Two upright webs form the sides of a rocking beam that carries the front wheels of a heavy cart, 360 mm apart inside. Count from the pivot axis, where a 90 mm shaft is welded through both. The wheels push up 650 mm each side of it, with 37 kN per web and side. Their steering drives, 345 mm across, hang between the webs from pads with seats 192 above the axis, and their worm housings begin 790 mm out. The deck's underside is 285 above the axis, and the beam rocks 0.58 degrees each way. The webs also hold the beam's top plate, its bottom plate and the pads. The workshop needs 120 a year.

Bending is greatest at the pivot, 37 kN x 650 mm = 24 kN m per web, and fades toward the wheels, so the web tapers. It is 372 mm deep in the middle and 102 at the ends.

At the shaft hole I count the web alone, 8 mm thick with 90 mm taken out. That gives about 190 MPa at the lower edge, before the top and bottom plates help. S355 yields at 355, a sound reserve for a single load. For a load that comes back on every trip the welds count, not the grade. Even with the weld round the shaft taken as class 63 of EN 1993-1-9, and at the full 190 MPa, it lasts 2 million x (63/190)³ = 73 000 full loads, or 14 a day for 20 years of 250 days.

- Ends: 760 mm out, 30 short of the worm housings.
- Top: straight, 271 above the axis. At full rock the end rises 7.7 mm and still clears the deck by 6.
- Lower edge: one straight line on each side, running past the steering drives without a notch, so the section does not drop suddenly there.

The hole is 90.2 mm, an easy fit for the shaft before welding. The web is laser cut in one piece, 1520 mm long.

CAD program (CadQuery, mm):

```python
"""Rocker web. Its heights run along y and count from the floor, so the pivot axis is at y = 351; its thickness runs along z."""

import cadquery as cq

HEIGHT = 650
DECK_T = 14
UNDER_Z = HEIGHT - DECK_T
RAIL_H = 200
RAIL_Z = UNDER_Z - RAIL_H
STEERING_BEAM = (100, RAIL_H, 8)
DUCT_PLAY = 0.2
ROCKER_T, ROCKER_TOP, ROCKER_END = 8, 622, 760
ROCKER_EDGE = [(80, 250), (ROCKER_END, 520)]  # the webs' lower edge runs on unbroken, before and behind the slewing drives
PIVOT_D = 90
PIVOT_BLOCK = (170, 120, 55)
PIVOT_PAD = (240, STEERING_BEAM[0], 25)
PIVOT_Z = RAIL_Z - PIVOT_PAD[2] - PIVOT_BLOCK[1] / 2

half = [*ROCKER_EDGE, (ROCKER_END, ROCKER_TOP)]
result = (
    cq.Workplane("XY")
    .polyline(half + [(-x, z) for x, z in half[::-1]])
    .close()
    .moveTo(0, PIVOT_Z)
    .circle((PIVOT_D + DUCT_PLAY) / 2)
    .extrude(ROCKER_T)
)
```
